- Swings a card latch open through 90° and is wound again when the latch is stowed by hand.
- Torque: at least 10 N·mm left when open, at most 25 N·mm stowed.
- Datum: pivot axis, on the holder's seat; x right, y rear, z up (mm). Sizes are for the stowed latch.
- Sleeve on the latch: Ø5, from z 5.1 to 13. The holder's boss ends at z 5, and the latch's body starts at z 13.
- Holder's wall, for the lower end: face x 4.3, from y −6.2 rearward.
- Latch's lug, for the upper end: face x −3.4, y −7.5 to −4.5, z 11.2–15.
- Stowing turns the latch anticlockwise, seen from above.
- It stays stowed for years in air of up to 50 °C.
- 120,000 a year.

The 8 mm between boss and latch suits a close torsion coil round the sleeve. I take 0.6 mm stainless 301 spring wire, 10.5 turns at a mean diameter of 6.2 mm. The coil is 7.4 mm tall and, stowed, clears the sleeve by 0.3 mm a side.

Its rate is 190,000 × 0.6⁴ / (64 × 6.2 × 10.5) = 5.9 N·mm per radian. Wound 120° from free it gives 12 N·mm with the latch open, and at 210° it gives 22 N·mm stowed. The wire's bending stress is then about 1,100 MPa, which hard-drawn 301 can hold.

The coil climbs anticlockwise, so stowing tightens it. Straight legs of 7.2 and 7.4 mm reach the holder's wall and the latch's lug without hooks. A wire former makes leg, coil and leg in one run.

The model, in FreeCAD:

```python
"""Spring."""

import math

import FreeCAD as App
import Part
from FreeCAD import Vector

WIRE = 0.6
COIL_R = 3.1
COIL_PITCH = 0.65
COIL_Z = 5.7
COIL_START, COIL_TURN, SPRING_LEGS = 8, 10 * 360 + 172, (7.2, 7.4)  # degrees, degrees, lengths


def spring_path():
    """The wire's centre line: the leg on the holder, the coil, the leg on the latch."""
    helix = Part.makeHelix(COIL_PITCH, COIL_PITCH * COIL_TURN / 360, COIL_R)
    helix.translate(Vector(0, 0, COIL_Z))
    coil = helix.Edges[0]
    start, end = coil.Vertexes[0].Point, coil.Vertexes[-1].Point
    angle = math.radians(COIL_TURN + 90)
    holder_end = start + Vector(0, -SPRING_LEGS[0], 0)
    latch_end = end + Vector(math.cos(angle), math.sin(angle), 0) * SPRING_LEGS[1]
    path = Part.Wire(
        [
            Part.LineSegment(holder_end, start).toShape(),
            coil,
            Part.LineSegment(end, latch_end).toShape(),
        ]
    )
    path.rotate(Vector(0, 0, 0), Vector(0, 0, 1), COIL_START)
    return path


path = spring_path()
leg = path.Edges[0]
profile = Part.Circle(
    leg.valueAt(leg.FirstParameter), leg.tangentAt(leg.FirstParameter), WIRE / 2
).toShape()
result = path.makePipeShell([Part.Wire([profile])], True, False, 0)
Part.show(result)
```
